- Grips one end of a horizontal cross tube in front of a rover's mast, as a spare rail for sensors.
- Datum: the mast's front face, level with the tube.
- The tube is 12 mm in diameter, its axis 12 mm ahead of the datum. It must neither turn nor slide, yet come free with a hex key.
- The mast is 20 mm wide and has an upright slot for M5 nuts, which can sit at any height. The slot is 6.1 mm deep, and the nuts' thread lies 1 to 5 mm behind the mast's face.
- M5x25 screws with 10 mm washers are in stock.
- A knock of 50 N on the tube, in any direction, may land wholly on one clamp.
- Outdoors, in sun and rain.
- Two a year, one for each mast.

The tube has to be gripped and the clamp held to the mast, and one pair of screws can do both. The block is 20 mm wide, like the mast, and 50 mm tall, with M5 screws 18.5 mm above and below the tube. A 1.6 mm slit runs from the top edge through the 12.2 mm bore and 6 mm past it. The upper screw draws it shut on the tube, while the lower one holds the uncut foot.

At the screws the block is 19 mm thick. In front of the bore it bulges to 24.5 mm, which leaves about 6 mm of wall round the tube, and the washers sit clear of the bulge.

PETG bends enough for the jaw to close. It is printed on its side, so the jaw bends along the layers and doesn't split them. A shallow groove continues the slit's line down to the foot. Whether the grip holds the tube against 50 N along its length has to be tested.

CAD program (CadQuery, mm):

```python
"""Tube clamp. A slit clamp: its upper screw draws it shut on the tube. The origin lies on the mast's face, level with the tube."""

import cadquery as cq

CLEAR = {2.2: 2.6, 2.9: 3.2, 3: 3.4, 4: 4.5, 5: 5.5}  # clearance holes
BAR = 20
HALF = BAR / 2
TUBE_D = 12
UPPER_Y = -12
CLAMP_H = 50
CLAMP_T = 19
CLAMP_BOLT = 18.5
SLIT = 1.6

h = CLAMP_H / 2
clamp = (
    cq.Workplane("YZ")
    .polyline([
        (0, -h),
        (0, h),
        (-CLAMP_T, h),
        (-CLAMP_T, 12),
        (-CLAMP_T - 5.5, 5),
        (-CLAMP_T - 5.5, -5),
        (-CLAMP_T, -12),
        (-CLAMP_T, -h),
    ])
    .close()
    .extrude(HALF, both=True)
)
clamp = clamp.edges("|Y").fillet(8)
clamp = clamp.edges("|X").edges("<Y").fillet(8)
clamp = (
    clamp.edges("|X")
    .edges(cq.selectors.BoxSelector((-HALF, -CLAMP_T - 0.5, -12.5), (HALF, -CLAMP_T + 0.5, 12.5)))
    .fillet(2)
)

tube = cq.Workplane("YZ", origin=(0, UPPER_Y, 0)).circle((TUBE_D + 0.2) / 2).extrude(HALF, both=True)
slit = cq.Workplane("XY", origin=(0, UPPER_Y, -12)).rect(BAR, SLIT).extrude(h + 12)
# the seam runs on to the foot
seam = (
    cq.Workplane("XY", origin=(0, UPPER_Y, -h))
    .pushPoints([(-HALF + 0.5, 0), (HALF - 0.5, 0)])
    .rect(1, SLIT)
    .extrude(h)
)
bolts = (
    cq.Workplane("XZ")
    .pushPoints([(0, -CLAMP_BOLT), (0, CLAMP_BOLT)])
    .circle(CLEAR[5] / 2)
    .extrude(CLAMP_T)
)

result = clamp.cut(tube).cut(slit).cut(seam).cut(bolts)
```
